- Carries the feet of two upright 40 x 40 mm tubes over a drawer that slides through beneath them.
- Datum: the top of a level frame tube, 40 mm wide, and the drawer's centreline (x = 0).
- To be kept free: x ±110.5 mm, up to 68 mm high, with a few millimetres of air for a drawer pushed by hand.
- The uprights stand at x = 0 and x = 80. Their upper ends are welded to the frame.
- Each upright holds a small linear drive. Worst downward load, with weights: 190 N at x = 0, or 95 N at x = 80. The drives never push together.
- Drips and wash water; coated with the frame.
- One in each kiosk, 100 kiosks a year.

The load has to go round the drawer, so the part is a portal: a 3 mm S235 strip, 40 mm wide like the tubes above and below, laser-cut and folded twice. All its joints are then plain welds between equal widths.

It is 240 mm wide and 78 mm high outside. That leaves 6.5 mm beside the free space on either side and 7 mm above it. The upright at x = 80 ends at x = 100, still on the flat top.

Suppose the uprights' top welds carried nothing. For these proportions, 190 N in the middle of a 237 mm span gives about 0.142 x 190 x 237 = 6,400 N mm. The modulus is 40 x 3² / 6 = 60 mm³, so the stress is about 107 MPa, under half of S235's yield. In fact the frame above takes part of the load.

CAD program (CadQuery, mm):

```python
"""Tray bridge."""

import cadquery as cq

TUBE = 40
RIB_T = 3
BRIDGE_W = 240
BRIDGE_H = 78

inside = (
    cq.Workplane("XY")
    .box(BRIDGE_W - 2 * RIB_T, TUBE, BRIDGE_H - RIB_T, centered=(True, True, False))
    .faces(">Z")
    .edges("|Y")
    .fillet(RIB_T)
)

result = (
    cq.Workplane("XY")
    .box(BRIDGE_W, TUBE, BRIDGE_H, centered=(True, True, False))
    .faces(">Z")
    .edges("|Y")
    .fillet(2 * RIB_T)
    .cut(inside)
)
```
